- Closes the right side of a promotional robot's upper body, in full view and painted red. One a year.
- Datum: the floor under the robot's middle; x to its left, y to the back, z up, in mm.
- Inside corners: A (−240, −150, 982), B (−203, −219, 562), C (−203, 364, 562), D (−203, 192, 1268).
- A folded front panel meets it along A–B and A–D, the back panel along C–D, and a flat flange along B–C. All are 1.9 mm aluminium sheet, joined permanently with smooth corners.
- The surface must be made of flat facets and bulge outward, without a hollow.
- Fitters handle it before the body is joined up; later, visitors lean on it and run their hands over it.

The four corners don't lie in one plane: D is 62 mm inside the plane through A, B and C. A flat sheet can't reach them all, so it needs a crease along one diagonal. A–C gives an outward ridge; B–D would give a hollow.

I fold that ridge instead of welding it. The bend is only about 8°, and one piece saves a long visible seam, with its heat and grinding. The inside radius is one thickness.

The neighbours are aluminium, so this is 5052 too, in the same 1.9 mm gauge: it bends without cracking and welds to them evenly. The other edges stand back by 0.1 mm from the theoretical corners, which leaves open corners for TIG welds that are ground flush.

Laser-cut edges are sharp and the panel is too large to tumble, so its cut edges are broken by 0.3 mm on the outside before welding. Left sharp, the inside edges could cut a fitter's hand. They are broken too, by 0.2 mm, before anyone handles the panel; that little still leaves a sound root for the weld. Paint follows on the whole body.

The part in CadQuery (millimetres):

```python
"""Right flank."""

import math
import cadquery as cq

SKIN = 1.9
EDGE = 0.3
INNER_EDGE = 0.2  # on the inside: safe to handle, and small enough for the weld's root
WAIST_Z = 560
TOP_Z = 1270
WAIST_X = 203
WAIST_Y = -219
BACK_Y = 364
CREASE_X, CREASE_Y, CREASE_Z = 103, -287, 1026
TOP_X, TOP_FRONT_Y, TOP_BACK_Y = 160, -211, 192
FLANK_X, FLANK_Z = 240, 982
ROOT_GAP = 0.1  # each welded edge stands back by this


def facet(points, t, within, fold=(), angle=0.0):
    """Outward normal and inner face of one facet: it stands back for a bend at the edge fold, for a weld at the others."""
    normal = (points[1] - points[0]).cross(points[2] - points[1]).normalized()
    if normal.dot(points[0] - within) < 0:
        points, normal = points[::-1], -normal

    def setback(a, b):
        return t * math.tan(angle / 2) if a in fold and b in fold else ROOT_GAP

    inner = {}
    for before, here, after in zip(points[-1:] + points, points, points[1:] + points[:1]):
        a, b = (here - before).normalized(), (after - here).normalized()
        shift = b * setback(before, here) - a * setback(here, after)
        inner[here.toTuple()] = here + shift * (1 / a.cross(b).dot(normal))
    return normal, inner


def facet_plate(points, normal, t, crease, broken):
    """One facet in sheet. Its cut edges are broken on the outside, and by INNER_EDGE on the inside."""
    outline = cq.Wire.makePolygon(list(points), close=True)
    plate = cq.Workplane(obj=cq.Solid.extrudeLinear(outline, [], normal * t))

    def is_cut(edge):
        return crease.distance(cq.Vertex.makeVertex(*edge.Center().toTuple())) > 2 * t

    if broken:
        for outer, size in (True, broken), (False, INNER_EDGE):
            side = cq.selectors.DirectionMinMaxSelector(normal, outer)
            plate = plate.faces(side).edges().filter(is_cut).chamfer(size)
    return plate


def panel(t, within, base, wing, broken=0.0):
    """A base facet with a wing folded from its edge. The corners lie on the inside of the sheet, round the point within."""
    edge = [p for p in base if p in wing]
    crease = cq.Edge.makeLine(*edge)
    normal, turned = facet(base, t, within)[0], facet(wing, t, within)[0]
    angle = normal.getAngle(turned)
    flat = facet(base, t, within, edge, angle)[1]
    leaf = facet(wing, t, within, edge, angle)[1]

    # the bend runs where both facets reach the crease
    along = normal.cross(turned).normalized()
    spans = [sorted(face[p.toTuple()].dot(along) for p in edge) for face in (flat, leaf)]
    start, end = max(s[0] for s in spans), min(s[1] for s in spans)
    root = flat[edge[0].toTuple()]
    a = root + along * (start - root.dot(along))
    bend = (
        cq.Workplane(cq.Plane(origin=a - normal * t, xDir=along, normal=along.cross(normal)))
        .moveTo(0, t)
        .rect(end - start, t, centered=False)
        .revolve(math.degrees(angle), (0, 0), (1, 0))
    )
    return (
        facet_plate(flat.values(), normal, t, crease, broken)
        .union(bend)
        .union(facet_plate(leaf.values(), turned, t, crease, broken))
    )


WAIST_FRONT, WAIST_BACK = cq.Vector(WAIST_X, WAIST_Y, WAIST_Z + SKIN), cq.Vector(WAIST_X, BACK_Y, WAIST_Z + SKIN)
TOP_FRONT, TOP_BACK = cq.Vector(TOP_X, TOP_FRONT_Y, TOP_Z - SKIN), cq.Vector(WAIST_X, TOP_BACK_Y, TOP_Z - SKIN)
CREASE = cq.Vector(CREASE_X, CREASE_Y, CREASE_Z)
CHEEK = (CREASE - TOP_FRONT).cross(WAIST_FRONT - TOP_FRONT)  # normal of the front panel's facet along A-B
FLANK_Y = (CHEEK.dot(TOP_FRONT) - CHEEK.x * FLANK_X - CHEEK.z * FLANK_Z) / CHEEK.y
FLANK = cq.Vector(FLANK_X, FLANK_Y, FLANK_Z)  # corner A before mirroring, in the plane of the front panel's facet along A-B
IN_TORSO = cq.Vector(0, 0, FLANK_Z)


def make_left_flank(broken=EDGE):
    return panel(SKIN, IN_TORSO, [FLANK, WAIST_FRONT, WAIST_BACK], [FLANK, WAIST_BACK, TOP_BACK], broken=broken)


result = make_left_flank().mirror("YZ")
```
